- Upper arm of a small robot: joins the shoulder joint's port to the elbow joint's port.
- Datum: the shoulder port's rim is z = 0. The elbow port's rim faces it at z = 158, on the same axis.
- Shoulder port: recess 89 mm wide, 5 deep; ten M4 screws with 8 mm washers on a 77 mm circle.
- Elbow port: recess 72 mm wide, 5 deep; ten M3 screws with 6 mm washers on a 62 mm circle.
- In both, the screws stand in two groups of five, 30° apart. They stay in place, slightly loose, and are tightened from the side with a spanner. A radial M3 screw enters 2.75 mm below each rim, midway between the groups, both on the same side.
- Load: up to 113 N·m. Both joint axes must stay parallel.
- Four wires pass inside. Dust and splashes.
- 600 a year; weight counts.

The two end faces decide whether the joint axes lean toward each other. The arm is therefore turned in one piece from thick 6061 tube, with nothing welded or bonded on that could lean. Whether the axes are twisted about the arm's length hangs on the two key threads, which are therefore cut in one clamping. The keys have a little play, so the axes are set parallel before the last port's screws are tightened.

Between the ends it is 67 mm across with a 3.5 mm wall, and flares out to each port. Each end is a plate that fills its recess and stands 1.5 mm out. Ten keyholes pass the washers, and a 12° twist brings the slots under the screw heads. Behind each plate a groove is turned, 4.5 mm wide at the shoulder and 4 mm at the elbow, which lets the spanner in.

The weakest ring lies in the groove at the elbow end. The neck is 54 mm outside and 44 inside; even the full 113 N·m would give 113,000 × 27 / 233,400 = 13 MPa there.

An O-ring groove in each end face, inside the keyholes, keeps splashes from the wires. A radial thread takes each M3 key.

The part in build123d (millimetres):

```python
"""Upper arm tube."""

import math
from functools import cache
from build123d import *

UPPER_ARM = 266
SPEED = 180
RATIO = 120
EFFICIENCY = 0.7  # of a warm gear at its rated load
PITCH = {2: 0.4, 2.5: 0.45, 3: 0.5, 4: 0.7, 5: 0.8, 6: 1, 8: 1.25}
CLEAR = {2: 2.4, 2.5: 2.9, 3: 3.4, 4: 4.5, 5: 5.5, 8: 9}
PORT_SLIP = 0.04  # a side, off the keyhole plates, which are twisted in their ports
GLAND = (0.8, 1.3)  # depth and width of an O-ring's gland, of its cord
LEAD = 0.4  # lead-in chamfer
RING_SPIGOT = 2.5
PLATE_SPIGOT = 3
RECESS = 5  # of a port
PLATE_PROUD = 1.5  # of a keyhole plate over the port's rim
HUB_FLANGE = (3, 2.5)  # wide, thick: the circular spline's screws pass outside it
CUP_PILOT = 1.5
WEB_RELIEF = 0.5
SEAL_W = 3
CORD = 1  # of the O-rings in turned and moulded glands
FACE_CORD = 1.5  # of the O-rings in milled grooves
FACE_GROOVE = 2
PILOT_STEP = 0.25  # the rear plate's seat is so much wider a side than the stator, and stays clear of its glue
WINDING_GAP = 1  # machined round the motor's end turns
FRONT_BEARING = (17, 26, 5)  # 6803


class Module:
    """The sizes of one module, with the heights that follow from stacking its parts and the ratings that follow from motor and gear."""

    def __init__(self, **given):
        vars(self).update(given)
        self.mate = self.end - self.seam  # the rim of the port that the output couples to
        self.face = self.mate - RECESS
        self.gap_top = self.seam - self.ring_t
        self.cross_z = self.end + RING_SPIGOT
        self.cross_top = self.cross_z + self.cross_w
        self.hub_z = self.cross_z + PLATE_SPIGOT
        self.hub_top = self.cross_top + HUB_FLANGE[1]
        self.cup_z = self.hub_top - CUP_PILOT
        self.spline_z = self.cup_z + self.cup_depth
        self.web = self.spline_z + self.spline_w
        self.seal_z = self.web + WEB_RELIEF
        self.front_z = self.seal_z + SEAL_W + 1
        self.front_top = self.front_z + FRONT_BEARING[2]
        self.cam_top = self.web - 0.3
        self.track_top = self.front_z - 0.5
        self.relief_z = self.stack_z - self.winding - WINDING_GAP
        self.relief_r = self.stator_d / 2 - self.stator_rim + WINDING_GAP
        self.rotor_z = self.stack_z - 2
        self.rotor_top = self.stack_z + self.stack + 2
        self.pilot_r = self.stator_d / 2 + PILOT_STEP
        self.neck_r = self.output_seal[0] / 2
        self.housing_ring = (self.cross_od - 2 * CORD, CORD)
        self.outer_hub_ring = (self.cross_bore - 2.5 * CORD, CORD)
        self.rated = min(self.gear_average, round(self.motor_torque * RATIO * EFFICIENCY))
        self.peak = min(self.gear_peak, round(self.motor_peak * RATIO * EFFICIENCY))
        self.speed = min(SPEED, round(6 * self.motor_rpm / RATIO))


LARGE = Module(
    name="Large", barrel_r=48, seam_r=47, end=-52, seam=11, ring_t=5, port=58, rim_z=41, slant=15, arch=22,
    cap_screw_r=41, cap_angles=(45, 135, 225, 315), cap_facets=(), flare_r=42.5, flare_z=10, flare_top=25,
    inner_r=45, floor=-2, plate_r=44.5, bolt_r=38.5, bolt=(4, 14), washer=(8, 0.8), keyhole=9, link_bore_r=26,
    hub_screw_r=20.5, hub_screw=(4, 20), ring_screw_r=43, ring_screw=(3, 8),
    output_seal=(55, 63, 5), inner_hub_ring=(32, CORD), port_ring=(63, FACE_CORD),
    cross_bore=50, cross_od=80, cross_w=13, cross_pitch=64.3, roller=4.9,  # crossed roller bearing
    gear=20, spline_od=70, spline_w=7.5, spline_pcd=62, spline_screw=(3, 14), teeth_d=50.8,
    cup_depth=21.5, boss_d=32, boss_bore=16, boss_pcd=24, boss_screws=8, gear_average=64, gear_peak=113,
    stator_d=70, stack=10, stack_z=11, winding=5, gap_d=51, rotor_bore=40, stator_rim=2, phase_d=1.8,
    motor_torque=0.75, motor_peak=2.1, motor_rpm=3500, pilot_z=27.5, clutch_sheet=0.45, clutch_free=6.2, clutch_force=80,
)
SMALL = Module(
    name="Small", barrel_r=39.5, seam_r=38.5, end=-42.5, seam=10, ring_t=4.5, port=50, rim_z=33, slant=17, arch=19,
    cap_screw_r=32.5, cap_angles=(60, 180, 300), cap_facets=(90, 270), flare_r=38.5, flare_z=6.5, flare_top=17,
    inner_r=36.5, floor=8.5, plate_r=36, bolt_r=31, bolt=(3, 12), washer=(6, 0.6), keyhole=7, link_bore_r=22,
    hub_screw_r=16, hub_screw=(3, 20), ring_screw_r=35, ring_screw=(2.5, 8),
    output_seal=(45, 52, 4), inner_hub_ring=(25, CORD), port_ring=(50, FACE_CORD),
    cross_bore=40, cross_od=65, cross_w=10, cross_pitch=52, roller=3.8,  # crossed roller bearing
    gear=17, spline_od=60, spline_w=6.5, spline_pcd=54, spline_screw=(3, 12), teeth_d=43.2,
    cup_depth=20, boss_d=27.2, boss_bore=11, boss_pcd=19, boss_screws=6, gear_average=51, gear_peak=70,
    stator_d=50, stack=14, stack_z=10, winding=4, gap_d=35, rotor_bore=26, stator_rim=1.6, phase_d=1.4,
    motor_torque=0.42, motor_peak=1.2, motor_rpm=3800, pilot_z=29, clutch_sheet=0.4, clutch_free=5.9, clutch_force=50,
)
BOLT_ANGLES = (30, 60, 90, 120, 150, 210, 240, 270, 300, 330)
TWIST = 12  # of the keyhole coupling
KEY_SCREW = (3, 6)  # through the port's rim into the plate; its head seats on the rim
KEY_Z = -2.75
KEY_THREAD = 6
LINK_R = 33.5
LINK_BORE_R = 30
LINK_COLLAR = 12  # from the rim to where the bore widens
UPPER_LINK = (LARGE, UPPER_ARM - LARGE.port - SMALL.port)  # size of the near end, and length from rim to rim
UP = (Align.CENTER, Align.CENTER, Align.MIN)
DOWN = (Align.CENTER, Align.CENTER, Align.MAX)
FLIP = Rot(180, 0, 0)
ALONG_X = Rot(0, 90, 0)


def circle_of(r, angles, z=0):
    return [Rot(0, 0, a) * Pos(r, 0, z) for a in angles]


def chamfered(corners):
    """An outline of (r, z) points; a corner written (r, z, c) is chamfered by c."""
    points = []
    for k, (r, z, *c) in enumerate(corners):
        if not c:
            points.append((r, z))
            continue
        for other in (corners[k - 1], corners[(k + 1) % len(corners)]):
            share = c[0] / math.dist((r, z), other[:2])
            points.append((r + (other[0] - r) * share, z + (other[1] - z) * share))
    return points


def half_section(corners):
    with BuildSketch(Plane.XZ) as section:
        with BuildLine():
            Polyline(*chamfered(corners), close=True)
        make_face()
    return section.sketch


def tap_drill_depth(d, depth):
    return depth + 2 * PITCH[d]


def gland_depth(cord):
    return GLAND[0] * cord


def face_groove(ring, z):
    """The section of an O-ring's groove in a face that looks down."""
    inner, outer = ((sum(ring) + side * FACE_GROOVE) / 2 for side in (-1, 1))
    return half_section([(inner, z), (outer, z), (outer, z + gland_depth(ring[1])), (inner, z + gland_depth(ring[1]))])


def key_frame(r):
    """On the key screw's axis, so far from the middle of a port; z points outward."""
    return Pos(r, 0, KEY_Z) * ALONG_X


@cache
def keyhole_cut(j):
    """Ten keyholes, the groove of the O-ring inside them and the thread of the key screw, in a plate that lies in a port."""
    with BuildPart() as cut:
        with BuildSketch(Plane.XY.offset(-RECESS)):
            for angle in BOLT_ANGLES:
                SlotArc(Edge.make_circle(j.bolt_r, start_angle=angle, end_angle=angle + TWIST), CLEAR[j.bolt[0]])
            with Locations(circle_of(j.bolt_r, [a + TWIST for a in BOLT_ANGLES])):
                Circle(j.keyhole / 2)
        extrude(amount=RECESS + PLATE_PROUD)
        revolve(face_groove(j.port_ring, -RECESS), Axis.Z)
        with Locations(key_frame(j.plate_r)):
            Cylinder(KEY_SCREW[0] / 2, KEY_THREAD, align=DOWN)
            Cylinder((KEY_SCREW[0] - PITCH[KEY_SCREW[0]]) / 2, tap_drill_depth(KEY_SCREW[0], KEY_THREAD), align=DOWN)
    return cut.part


def make_ring(bore, outside, width):
    with BuildPart() as ring:
        Cylinder(outside / 2, width, align=UP)
        Hole(bore / 2)
    return ring.part


def link_neck_r(j):
    return j.bolt_r - j.keyhole / 2 - 0.5


def link_ends(near, length):
    """Size and frame of a link's two ends."""
    return [(near, Pos(0, 0, 0)), (SMALL, Pos(0, 0, length) * FLIP)]


def link_section(near, length):
    """A link before its waist, its spanner grooves and its chamber are cut."""
    def end(j):
        rim = j.plate_r - PORT_SLIP
        return [(j.link_bore_r, -RECESS, 1), (rim, -RECESS, LEAD), (rim, PLATE_PROUD + 1), (j.flare_r, PLATE_PROUD + 1), (j.flare_r, j.flare_z)]

    step = [] if near is SMALL else [(SMALL.link_bore_r, length / 2), (near.link_bore_r, length / 2)]
    return end(near) + [(r, length - z, *edge) for r, z, *edge in reversed(end(SMALL))] + step


def flare_radius(j):
    """The flare runs out tangent to the tube."""
    out, along = j.flare_r - LINK_R, j.flare_top - j.flare_z
    return (out**2 + along**2) / (2 * out)


def make_link_tube(near, length):
    """Turned in one piece, so that its two coupling faces lie parallel."""
    far, over = SMALL, near.seam_r + 1
    with BuildPart() as tube:
        revolve(half_section(link_section(near, length)), Axis.Z)
        with BuildSketch(Plane.XZ):
            with BuildLine():
                first = RadiusArc((near.flare_r, near.flare_z), (LINK_R, near.flare_top), flare_radius(near))
                second = RadiusArc((LINK_R, length - far.flare_top), (far.flare_r, length - far.flare_z), flare_radius(far))
                Line(first @ 1, second @ 0)
                Polyline(second @ 1, (over, length - far.flare_z), (over, near.flare_z), first @ 0)
            make_face()
        revolve(axis=Axis.Z, mode=Mode.SUBTRACT)
        with Locations((0, 0, LINK_COLLAR)):
            Cylinder(LINK_BORE_R, length - 2 * LINK_COLLAR, align=UP, mode=Mode.SUBTRACT)
        for j, end in link_ends(near, length):
            add(end * Pos(0, 0, PLATE_PROUD) * make_ring(2 * link_neck_r(j), 2 * over, j.gap_top - PLATE_PROUD), mode=Mode.SUBTRACT)
            add(end * keyhole_cut(j), mode=Mode.SUBTRACT)
    return tube.part


result = make_link_tube(*UPPER_LINK)
```
